- Carries a connecting rod's ball bearing on a crank, out at the side of an exercise machine.
- Datum: the crank's outer face. The crank is steel plate, 20 mm thick, with a 30 mm hole; nothing may stand out of its back.
- Bearing: 6005, 25 x 47 x 12 mm, its middle 73 mm out from the datum. Its inner ring must be held endwise, yet come off for service.
- The rod's housing is 43 mm long about the same middle and turns round the pin.
- Load: 2.0 kN across the pin at the bearing, reversing, for 1.8 million turns.
- The joint with the crank is permanent and may not work loose.
- Quantity: 4,000 a year.

The load sits 73 mm out from the crank, so the root sees 2.0 kN x 73 mm = 146 Nm. A 30 mm spigot has 2.65 cm³, which gives 55 MPa, modest for a reversing load. The steel is S355, because it must also weld.

The pin is turned from bar. The spigot is 30.05 mm, a press fit in the crank's hole, and takes the bending. It stops 2 mm short of the crank's back, and the weld that locks it lies in that recess, away from the highest stress and below the surface.

The body is 32 mm across, so it seats on the crank's face, and runs 67 mm out to a shoulder for the bearing. The journal is 24.98 mm, so the bearing slides on and off. It ends 0.5 mm inside the bearing's outer face; a washer under an M10 screw therefore clamps the inner ring and not the pin. The thread goes 25 mm into the end. The journal is masked when the crank is coated.

The part in FreeCAD (millimetres):

```python
"""Crank pin."""

import FreeCAD as App
import Part
from FreeCAD import Vector

LINK_Z = 150
BEARING_FIT = 0.02
PRESS_FIT = 0.05
BEARING_6005 = (25, 47, 12, 32)
CRANK_SEAT = 57
CRANK_THICK = 20
CRANK_FACE = CRANK_SEAT + CRANK_THICK
CRANK_PIN_D, CRANK_PIN_SPIGOT = 32, 30
CRANK_TAP = (10, 25)


def turned(profile):
    """A profile of (radius, z) turned about z."""
    points = [Vector(r, 0, z) for r, z in profile]
    face = Part.Face(Part.makePolygon(points + points[:1]))
    return face.revolve(Vector(0, 0, 0), Vector(0, 0, 1), 360)


CRANK_PIN_SHOULDER = LINK_Z - BEARING_6005[2] / 2 - CRANK_FACE
CRANK_PIN_END, JOURNAL_R = CRANK_PIN_SHOULDER + BEARING_6005[2] - 0.5, (BEARING_6005[0] - BEARING_FIT) / 2
CRANK_PIN_JOURNAL = [(JOURNAL_R - 0.8, CRANK_PIN_END), (JOURNAL_R, CRANK_PIN_END - 0.8), (JOURNAL_R, CRANK_PIN_SHOULDER),
                     (CRANK_PIN_D / 2 - 1, CRANK_PIN_SHOULDER), (CRANK_PIN_D / 2, CRANK_PIN_SHOULDER - 1)]
SPIGOT_R, SPIGOT_END = (CRANK_PIN_SPIGOT + PRESS_FIT) / 2, 2 - CRANK_THICK  # the press fit takes the bending; the weld lies at the back, in the recess
CRANK_PIN_TAIL = [(SPIGOT_R - 0.5, SPIGOT_END), (SPIGOT_R, SPIGOT_END + 1), (SPIGOT_R, 0), (CRANK_PIN_D / 2, 0)]
blank = turned([(0, CRANK_PIN_END), *CRANK_PIN_JOURNAL, *CRANK_PIN_TAIL[::-1], (0, SPIGOT_END)])

tap_d, tap_depth = CRANK_TAP
result = blank.cut(Part.makeCylinder(tap_d / 2, tap_depth, Vector(0, 0, CRANK_PIN_END - tap_depth)))
Part.show(result)
```
